Each of a robot's two carriages needs a body that joins four guide blocks to a hollow motor and carries the arm's saddle, under 1,000 N of thrust and 175 N m of twist. With x along the drive screw and z up from the blocks' tops, the 34 mm wide blocks (M4 on 26 mm squares) centre on x ±46.5, y ±48; on the axis at z 12 lie a 58 mm stator, x -28 to 22, and 55 mm bearings, x 53 to 73, whose 52 mm lock nut goes in with them from x 75; end covers take M4 on 49 mm squares at x ±75, and M6 stops sit at x -75, y ±43, z 22. The saddle rests at z 45 on M6 at x -20, 20, 65, y ±45, with a 6 mm dowel at (0, -45) and a 6 mm diamond pin at (45, 45); leads rise at x -45 to -27, the beam's walls are at y ±66.5, and ±65.5 at the mouth that the body is lowered through, and 200 are needed yearly.

Motor, bearings and guide must stay in line, so one block of 6061 holds all three. At 200 a year it is milled; a casting would need tools and the same boring afterwards.

The stator's 58 mm seat runs in from one end to x = 22, and the 55 mm bearing seat is 22 mm deep from the other. A 2 mm lip, bored 52.5 mm, gives the bearings their shoulder. About 4 mm of metal remains above the stator and 5 mm below.

Under the flange a keel reaches down between the blocks. On one side it is widened to y = 31, where it lies against that rail's blocks (48 - 17) and squares the carriage to the beam.

The flange is 10 mm thick and 130 mm wide, 1.5 mm clear of each wall and 0.5 mm a side in the beam's mouth. The inner block screws are sunk to the flange's level, so one screw length serves all sixteen. An 18 mm slot across the top lets the leads out.

CAD program (CadQuery, mm):

```python
"""Carriage body. Its z counts from the beam's base, 44 mm below the blocks' tops."""

import cadquery as cq

PITCH = {4: 0.7, 6: 1}
TAP_DRILL = {4: 3.3, 6: 5}
CLEAR = {4: 4.5}
COUNTERBORE = {4: 7.8}
LEAD_IN = 0.5
DOWEL = dict(d=6, hole=8.5)
RAIL15 = dict(block_w=34, top=24, across=26)  # size 15 low profile guide
B7907 = dict(outer=55)
X_BUFFER = dict(m=6, thread=11.5, y=43, z=66)  # a pair takes a loaded carriage's 44 J at full speed in 14 of its 18 mm
SEAT = 20  # height of the rail seats above the beam's base
BLOCK_TOP = SEAT + RAIL15["top"]
X = dict(screw_z=56, rail_y=48, block_x=46.5)
CARRIAGE = dict(half_l=75, keel=(30, 22), flange=(65, 54), top=(56, 89), lead_slot=(-45, -27, 70), through=54, lip=(52.5, 2),
                bolt=24.5, saddle_x=(-20, 20, 65), saddle_y=45)
CARRIAGE_DOWELS = [(0, -CARRIAGE["saddle_y"]), (45, CARRIAGE["saddle_y"])]
X_STATOR = dict(d=58, z1=22)  # 400 W hollow motor
X_SHAFT = dict(bearing=53)


def grid(xs, ys):
    return [(x, y) for x in xs for y in ys]


def both(v):
    return (-v, v)


def tap(spots, m, depth):
    """A blind thread, with the tap drill's run-on."""
    return spots.cboreHole(TAP_DRILL[m], m, depth, depth + 2 * PITCH[m])


def seat(spots, d, depth):
    """A reamed or bored hole with its lead-in."""
    return spots.cskHole(d, d + 2 * LEAD_IN, 90, depth)


X_BLOCK_SIDE = X["rail_y"] - RAIL15["block_w"] / 2  # the keel lies against one rail's blocks, which squares the arm to the beam
X_BLOCK_SCREWS_X = [k * X["block_x"] + j * RAIL15["across"] / 2 for k in (-1, 1) for j in (-1, 1)]

# Milled from a block where a larger series would be cast
c, end = CARRIAGE, CARRIAGE["half_l"]
keel_y, keel_z = c["keel"]
flange_y, flange_z = c["flange"]
top_y, top_z = c["top"]
axis = (0, 0, X["screw_z"])

body = (
    cq.Workplane("YZ")
    .polyline([
        (-keel_y, keel_z), (X_BLOCK_SIDE, keel_z), (X_BLOCK_SIDE, BLOCK_TOP),
        (flange_y, BLOCK_TOP), (flange_y, flange_z), (top_y, flange_z), (top_y, top_z),
        (-top_y, top_z), (-top_y, flange_z), (-flange_y, flange_z), (-flange_y, BLOCK_TOP),
        (-keel_y, BLOCK_TOP),
    ])
    .close()
    .extrude(end, both=True)
)

body = body.faces(">X").workplane(origin=axis).hole(c["lip"][0])
body = body.faces("<X").workplane(origin=axis).hole(c["through"], end + X_SHAFT["bearing"] - c["lip"][1])
body = seat(body.faces(">X").workplane(origin=axis), B7907["outer"], end - X_SHAFT["bearing"])
body = seat(body.faces("<X").workplane(origin=axis), X_STATOR["d"], end + X_STATOR["z1"])

slot_x0, slot_x1, slot_z = c["lead_slot"]
body = body.cut(
    cq.Workplane("XY", origin=((slot_x0 + slot_x1) / 2, 0, slot_z))
    .box(slot_x1 - slot_x0, 2 * top_y, top_z - slot_z, centered=(True, True, False))
)

body = (
    body.faces(">Z").workplane(origin=(0, 0, 0))
    .pushPoints(grid(X_BLOCK_SCREWS_X, both(X["rail_y"] - RAIL15["across"] / 2)))
    .cboreHole(CLEAR[4], COUNTERBORE[4], top_z - flange_z, top_z - BLOCK_TOP)
)
body = (
    body.faces(">Z").workplane(offset=flange_z - top_z, origin=(0, 0, 0))
    .pushPoints(grid(X_BLOCK_SCREWS_X, both(X["rail_y"] + RAIL15["across"] / 2)))
    .hole(CLEAR[4], flange_z - BLOCK_TOP)
)
body = tap(body.faces(">Z").workplane(origin=(0, 0, 0)).pushPoints(grid(c["saddle_x"], both(c["saddle_y"]))), 6, 12)
body = seat(body.faces(">Z").workplane(origin=(0, 0, 0)).pushPoints(CARRIAGE_DOWELS), DOWEL["d"], DOWEL["hole"])

for side in (">X", "<X"):
    body = tap(body.faces(side).workplane(origin=axis).pushPoints(grid(both(c["bolt"]), both(c["bolt"]))), 4, 9.2)
body = tap(
    body.faces("<X").workplane(origin=(0, 0, X_BUFFER["z"])).pushPoints(grid(both(X_BUFFER["y"]), [0])),
    X_BUFFER["m"], X_BUFFER["thread"],
)

result = body
```
